- Job: closes the grease room round the main swivel of a floor-mounted robot, and holds its large lip seal.
- Datum: the base's machined top face, height 0.
- Base: round pilot 435.75 mm across and 5 mm high; nine M8 threads on a 460 mm circle, the first at 12°.
- Inside, a reducer case 400 mm across turns up to 180° each way. Its wider flange begins at height 122 mm.
- Seal: 400 × 440 × 20 mm, running on that case.
- Outside, a stop lever sweeps to within 250 mm of the axis.
- A zero plate, 36 × 20 mm, sits on the outside at 270°, centred at height 94 mm, on two M4 screws 24 mm apart.
- Grease is pumped in from outside. Dust and oil mist around; no structural load.
- 100 a year.

The ring carries no load, so it only has to be round, stiff and tight. Tube as rolled may be 1% out across, nearly 5 mm, so thick S235 tube is bought with metal to spare inside and out, sawn to length, turned to 480 mm outside with a 30 mm wall, and ground flat. That leaves 10 mm round the turning case and 10 mm to the stop lever.

It is 111 mm tall. The M8 heads on top reach 119 mm, 3 mm under the turning flange. The foot is bored 436 mm to centre on the base's pilot, and the top is bored 440 mm, 20 mm deep, for the seal. That bore leaves a 20 mm wall, and the screw circle runs down its middle with 5.5 mm of steel on each side of the 9 mm holes.

A flat 1 mm deep gives a seat about 44 mm wide for the zero plate. Eighteen M8 holes go round the outside, set so that each long screw passes midway between two of them. One runs right through as the grease inlet.

The model, in CadQuery:

```python
"""Axis 1 ring. The base's machined top face, height 0 in the brief, lies at z = 278."""

import cadquery as cq

LEAD = 1
CENTRE = [(0, 0)]
PITCH = {4: 0.7, 8: 1.25}
CLEARANCE = {8: 9}
RING_SEAL = (400, 440, 20)
RING_D, RING_WALL, RING_Z, RING_TOP, RING_PILOT = 480, 30, 278, 389, 5
RING_PILOT_D = 436
RING_PLUGS, RING_PLUG_Z, RING_INLET = 18, 330, 4  # one of them closes the grease inlet
RING_MARK_Z = 372
RING_FLAT = 1
MARK_SIZE = (36, 20)
MARK_BOLTS = [(-12, 0), (12, 0)]
RING_MARK = cq.Workplane("XZ", origin=(0, RING_FLAT - RING_D / 2, RING_MARK_Z))


def tapped(size, depth, on, at=CENTRE, past=None):
    """A tapped hole; the tap drill goes past the thread, by three pitches if nothing else is said."""
    core = round(size - PITCH[size] + 0.01, 1)
    thread = on.pushPoints(at).circle(size / 2).extrude(-depth)
    drill = on.pushPoints(at).circle(core / 2).extrude(-(depth + (past or 3 * PITCH[size])))
    return thread.union(drill)


outer, inner = RING_D / 2, RING_D / 2 - RING_WALL
pilot, seal = RING_PILOT_D / 2, RING_SEAL[1] / 2
pilot_floor, seal_floor = RING_Z + RING_PILOT + 1, RING_TOP - RING_SEAL[2]

guard = (
    cq.Workplane("XZ")
    .polyline([
        (pilot + LEAD, RING_Z),
        (outer, RING_Z),
        (outer, RING_TOP),
        (seal + LEAD, RING_TOP),
        (seal, RING_TOP - LEAD),
        (seal, seal_floor),
        (inner, seal_floor),
        (inner, pilot_floor),
        (pilot, pilot_floor),
        (pilot, RING_Z + LEAD),
    ])
    .close()
    .revolve(360, (0, 0, 0), (0, 1, 0))
)

bolts = (
    cq.Workplane("XY", origin=(0, 0, RING_Z))
    .polarArray(460 / 2, 12, 360, 9)
    .circle(CLEARANCE[8] / 2)
    .extrude(RING_TOP - RING_Z)
)
guard = guard.cut(bolts)

flat = (
    RING_MARK.center(0, MARK_SIZE[0] - MARK_SIZE[1] / 2 - 1)
    .rect(2 * MARK_SIZE[0], 2 * MARK_SIZE[0])
    .extrude(RING_FLAT)
)
guard = guard.cut(flat).cut(tapped(4, 9, RING_MARK, MARK_BOLTS))

plug_face = cq.Workplane("YZ", origin=(RING_D / 2, 0, RING_PLUG_Z))
for k in range(RING_PLUGS):
    plug = tapped(8, 12, plug_face, past=RING_WALL if k == RING_INLET else None)
    guard = guard.cut(plug.rotate((0, 0, 0), (0, 0, 1), 360 * k / RING_PLUGS + 2))

result = guard
```
